Between a drone's fuselage and its motor boom, one rib per wing holds the skins to shape and the spanwise webs upright. 300 a year.

Datum: the wing root's leading edge on the chord plane; y aft, z up.

- Section at the rib: leading edge y 4.4, trailing edge y 278.6, thickness 38.4, camber 6.75 mm at 40% chord.
- Skins 0.9 mm with 0.15 mm of glue. From y 54 to 232 a 0.3 mm liner and its glue lie inside them.
- A joining strip fills the first 6 mm of the nose.
- A 32 mm carbon tube at y 90, z 6.5 slides through.
- Four webs cross it: 3 mm thick at y 62 and 224, 5 mm at y 118 and 172. Each is slotted from below up to z 4.
- Cables pass between y 128 and 162, z -2 and 16.
- Air load about 35 N in a pull-out.

The rib is flat and lightly loaded, so I cut it by laser from 3 mm aircraft plywood. The cut sets the profile and all the slots together, so the rib also spaces the webs.

Slots from the top down to z 4 interlock with the webs' slots from below. They have 0.15 mm of play for glue. The edges step in by 0.45 mm where the liners run. The nose is cut off 6.3 mm behind the leading edge to clear the joining strip, and the tail ends 16 mm short of the trailing edge.

The tube's hole is 32.16 mm, so the tube can slide. It leaves only about 2 mm of wood above and below, which is enough because the tube carries the bending and the rib only 35 N.

Three rounded windows save weight and leave at least 4 mm at the edges. The middle one, 39 mm wide, passes the cables.

The part in build123d (millimetres):

```python
"""Wing rib A."""

import math
from functools import cache
from build123d import *

WING_WALL = 0.9
PLY = 3
BOND = 0.15  # glue line between a skin and what is bonded into it
WING_INSIDE = WING_WALL + BOND
STRIP_REACH = 6
EDGE = 1.4
TAB_PLAY = 0.15
WING = [(168, 0, 284, 40, 7), (1402, 35, 241, 27, 5)]  # x, leading edge, trailing edge, thickness, camber
ROOT_X, TIP_X = WING[0][0], WING[1][0]
SPAR_Y, SPAR_Z = 90, 6.5
SLEEVE, SLEEVE_END = (32, 30.1), 452  # it ends at the boom rib's thick inner cheek
SPAR = (20, 16)
RIB_X = (320, 660, 1040, 1210, 1375)
LINER_T, LINER_Y, BOX_SLOT = 0.3, (54, 232), 3  # the laminate's thickness, its front and back; how deep the plywood webs stand in root rib and boom rib
LINED = WING_INSIDE + LINER_T + BOND
INNER_WEB_Y, OUTER_WEB_Y = (62, 118, 172, 224), (62, 107, 149, 192)  # webs between the skins, inboard and outboard of the boom
WEB_T, WEB_LAP_Z, WEB_X = 5, 4, (185, 1392)  # thickness, where webs and ribs are halved into each other, innermost and outermost ends
ROOT_FLANGE = 12
AILERON_X = 856
AILERON_CHORD = 47
AILERON_R = 7.9
AILERON_Z = 3.2
NOSE_GAP = 1.2
BOOM_X = 480
BOOM_WINDOW = (125, 40, 224)  # in the lower skin: middle y, width, length
SUBTRACT = Mode.SUBTRACT


def blend(rows, at):
    """The row at a station, on curves that pass through the given rows and never overshoot them."""
    rates = [[(v - u) / (b[0] - a[0]) for u, v in zip(a, b)] for a, b in zip(rows, rows[1:])]
    slopes = [rates[0], *([2 * p * q / (p + q) if p * q > 0 else 0 for p, q in zip(a, b)] for a, b in zip(rates, rates[1:])), rates[-1]]
    k = max(0, min(len(rows) - 2, sum(r[0] <= at for r in rows) - 1))
    h = rows[k + 1][0] - rows[k][0]
    t = (at - rows[k][0]) / h
    return [(1 + 2 * t) * (1 - t) ** 2 * a + t * (1 - t) ** 2 * h * p + t * t * (3 - 2 * t) * b + t * t * (t - 1) * h * q for a, b, p, q in zip(rows[k], rows[k + 1], slopes[k], slopes[k + 1])]


def stations(start, end, count, crowd=1.0):
    return [start + (end - start) * (k / (count - 1)) ** crowd for k in range(count)]


def foil_height(s, thick, camber):
    """Height of a four-digit NACA section at s * s of its chord; s is negative on the underside."""
    u = s * s
    half = 5 * thick * (0.2969 * abs(s) - 0.126 * u - 0.3516 * u**2 + 0.2843 * u**3 - 0.1036 * u**4)
    return math.copysign(half, s) + camber * (u * (0.8 - u) / 0.16 if u < 0.4 else (1 - u) * (u + 0.2) / 0.36)


def foil(plane, lead, trail, thick, camber=0.0, inset=0.0, lean=1.0, edge=EDGE):
    """A wing section along the plane's x, inset from its outside; lean allows for a swept nose."""
    lead += inset * lean
    chord = trail - lead
    last = math.sqrt(1 - max(inset, (inset + 0.25 - edge) * chord / thick) / chord)
    points = [plane.from_local_coords((lead + chord * s * s, foil_height(s, thick, camber) + edge * s * abs(s) - inset * math.tanh(5 * s))) for s in stations(last, -last, 25)]
    return Wire([Edge.make_spline(points, parameters=list(range(25))), Edge.make_line(points[-1], points[0])])


def span_plane(x, z=0.0, upturn=0.0):
    return Plane((x, 0, z), (0, 1, 0), (math.cos(math.radians(upturn)), 0, math.sin(math.radians(upturn))))


def rounded(x, y, length, width, radius):
    with BuildSketch() as outline:
        with Locations((x, y)):
            RectangleRounded(length, width, radius)
    return outline.sketch


def wing_section(x, inset=0.0):
    return foil(span_plane(x), *blend(WING, x)[1:], inset)


@cache
def wing(inset=0.0):
    return Solid.make_loft([wing_section(x, inset) for x in (ROOT_X - 10 - inset, TIP_X + 10 + inset)])


def free_height(inside, x, y, width=0.0):
    """The lowest and the highest z that is free between two skins, over a width along the chord."""
    heights = [sorted(hit.Z for hit, _ in inside.find_intersection_points(Axis((x, y + way * width / 2, 0), (0, 0, 1)))) for way in (-1, 1)]
    return max(h[0] for h in heights), min(h[-1] for h in heights)


AILERON_SWEEP = math.degrees(math.atan2(WING[0][2] - WING[1][2], TIP_X - ROOT_X))
AILERON_HINGE = Pos(AILERON_X, blend(WING, AILERON_X)[2] - AILERON_CHORD, AILERON_Z) * Rot(0, 0, -AILERON_SWEEP) * Rot(180, 0, 0)  # in the wing


def beside_servo(x, y):
    """The wing's x where a web at y meets a face of the servo rib, which lies at x along the aileron's hinge."""
    sweep = math.radians(AILERON_SWEEP)
    return AILERON_X + x / math.cos(sweep) + (y - AILERON_HINGE.position.Y) * math.tan(sweep)


CHEEK_X = (SLEEVE_END - BOND, BOOM_X + BOOM_WINDOW[1] / 2 + 4 + BOND)  # just outside the boom rib
BOX_X, BOX_Y = (ROOT_X + ROOT_FLANGE - BOX_SLOT, SLEEVE_END + BOX_SLOT), (INNER_WEB_Y[0], INNER_WEB_Y[-1])
WEBS = [  # y, from, to, thickness; their ends place the servo rib, and their slots the other ribs
    *((y, *BOX_X, PLY) if y in BOX_Y else (y, WEB_X[0], CHEEK_X[0], WEB_T) for y in INNER_WEB_Y),
    *((y, CHEEK_X[1], WEB_X[1], WEB_T) for y in OUTER_WEB_Y[:2]),
    *((y, CHEEK_X[1], beside_servo(x, y), WEB_T) for y, x in zip(OUTER_WEB_Y[2:], (-15.25, -14.25))),
    (OUTER_WEB_Y[2], beside_servo(45.25, OUTER_WEB_Y[2]), WEB_X[1], WEB_T),
]
AILERON_WEB_Y = AILERON_R + NOSE_GAP + 0.3


def make_wing_rib(number):
    x = RIB_X[number - 1]
    _, lead, trail, thick, camber = blend(WING, x + PLY)
    hole = SLEEVE[0] if x < SLEEVE_END else SPAR[0]
    end = trail - (AILERON_CHORD + AILERON_WEB_Y + PLY + 0.15 if x > AILERON_X else 16)
    webs = {y: thickness for y, start, stop, thickness in WEBS if start < x < stop}
    edges = sorted(webs)
    bays = [(lead + 10, edges[0]), *zip(edges[1:], edges[2:])]
    with BuildPart() as rib:  # drawn flat, x aft
        with BuildSketch():
            add(Face(foil(Plane.XY, lead, trail, thick, camber, WING_INSIDE)))
            if x < BOOM_X:  # rebates for the liners
                with BuildSketch(mode=SUBTRACT):
                    with Locations((sum(LINER_Y) / 2, 0)):
                        Rectangle(LINER_Y[1] - LINER_Y[0] + 1, 60)
                    add(Face(foil(Plane.XY, lead, trail, thick, camber, LINED)), mode=SUBTRACT)
            with Locations((end + 50, 0), (lead + STRIP_REACH + 0.3 - 50, 0)):
                Rectangle(100, 60, mode=SUBTRACT)
            with Locations((SPAR_Y, SPAR_Z)):
                Circle(hole / 2 + 0.08, mode=SUBTRACT)
            for y, thickness in webs.items():
                with Locations((y, WEB_LAP_Z + 20)):
                    Rectangle(thickness + TAB_PLAY, 40, mode=SUBTRACT)
            for front, back in bays:
                width = back - front - WEB_T - 10
                low, high = free_height(wing(WING_INSIDE), x + PLY, (front + back) / 2, width)
                if min(width, high - low - 9) > 7:
                    add(rounded((front + back) / 2, (low + high) / 2, width, high - low - 9, 3.5), mode=SUBTRACT)
        extrude(amount=PLY)
    return rib.part


result = [make_wing_rib(number) for number in list(range(1, len(RIB_X) + 1))[0:1]][0]
```
